At a welding robot's tool flange this part holds a slim bearing in its housing and carries the seal that keeps dust out. Taking the end face of the bearing's 76 mm outer ring as datum, positive toward the torch, the housing's face is at -2 mm, 94 mm across, with six M3 threads on 85.5 mm, the nearest of them 16.2° clockwise from the flange's zero mark, seen from the torch with the joint at zero; the flange has a 63 mm seal land and a 78 mm disc that starts at +8 mm and turns. The seal is 63 × 73 × 5 mm, the worst tilting moment 39 N m, and the screws must be reachable with the flange in place, on 400 robots a year.

Between bearing and turning disc there are only 8 mm, so one turned ring does both jobs. Its outer face ends at +7 mm, 1 mm short of the disc.

A 73 mm seat, 5.5 mm deep, takes the seal behind a 1.5 mm lip. The step from 73 to 76 mm presses on the bearing's outer ring. The rim stops 0.5 mm off the housing, so the screws always squeeze the bearing, even one that comes slightly narrow.

The tilting moment gives 4 × 39 / (6 × 0.0855) = 300 N on the worst screw, well within an M3. The screws are countersunk, and their heads begin 0.4 mm outside the 78 mm disc, so a key reaches them past the flange. A small drilled dot marks the zero of the joint.

I turn it from 6061-T6, since weight here hangs at the end of the arm, and paint its outer face and rim. The seal's seat, the step and the recess round the bearing stay bare: that recess has only 0.04 mm of play a side, which a coat of paint would fill.

The part in CadQuery (millimetres):

```python
"""Bearing retainer. z runs along the flange's axis, away from the torch; the brief's datum lies at z = -184, so its +7 mm is z = -191."""

import cadquery as cq

CLEARANCE = {3: 3.4, 4: 4.5, 5: 5.5, 6: 6.6, 8: 9, 10: 11}
PLAY = 0.04
NIP = 0.5
DRUM6_RADIUS, DRUM6_X = 47, (-182, -136)
TOOL_FLANGE = 78
FLANGE_BEARING = (60, 76, 8)
FLANGE_BEARING_X = -184
MOTOR6_ANGLE = 166.2

FLANGE_SEAL = (63, 73, 5)
RETAINER_X = -191
RETAINER = [(33, RETAINER_X), (DRUM6_RADIUS, RETAINER_X), (DRUM6_RADIUS, DRUM6_X[0] - NIP), (FLANGE_BEARING[1] / 2 + PLAY, DRUM6_X[0] - NIP),
            (FLANGE_BEARING[1] / 2 + PLAY, FLANGE_BEARING_X), (FLANGE_SEAL[1] / 2, FLANGE_BEARING_X), (FLANGE_SEAL[1] / 2, RETAINER_X + 1.5), (33, RETAINER_X + 1.5)]

retainer = cq.Workplane("XZ").polyline(RETAINER).close().revolve(360, (0, 0), (0, 1))

# outer rim, bearing seat mouth and seal seat mouth
retainer = retainer.faces("<Z").edges(cq.selectors.RadiusNthSelector(-1)).chamfer(0.5)
retainer = retainer.faces(">Z").edges().chamfer(0.3)
retainer = retainer.faces("|Z").faces(">Z[-2]").edges(cq.selectors.RadiusNthSelector(0)).chamfer(0.3)

# countersunk screws, entered from the low face; y is flipped on this plane
low_face = cq.Plane(origin=(0, 0, RETAINER_X), xDir=(1, 0, 0), normal=(0, 0, -1))
retainer = (
    retainer.copyWorkplane(cq.Workplane(low_face))
    .polarArray(85.5 / 2, -(MOTOR6_ANGLE + 30), 360, 6)
    .cskHole(CLEARANCE[3], 2.24 * 3, 90)
)

# zero mark of the joint
mark = (
    cq.Workplane("XZ", origin=(TOOL_FLANGE / 2 + 3, 0, RETAINER_X))
    .polyline([(0, 0), (1, 0), (1, 0.5), (0, 1.1)])
    .close()
    .revolve(360, (0, 0), (0, 1))
)
retainer = retainer.cut(mark)

result = retainer
```
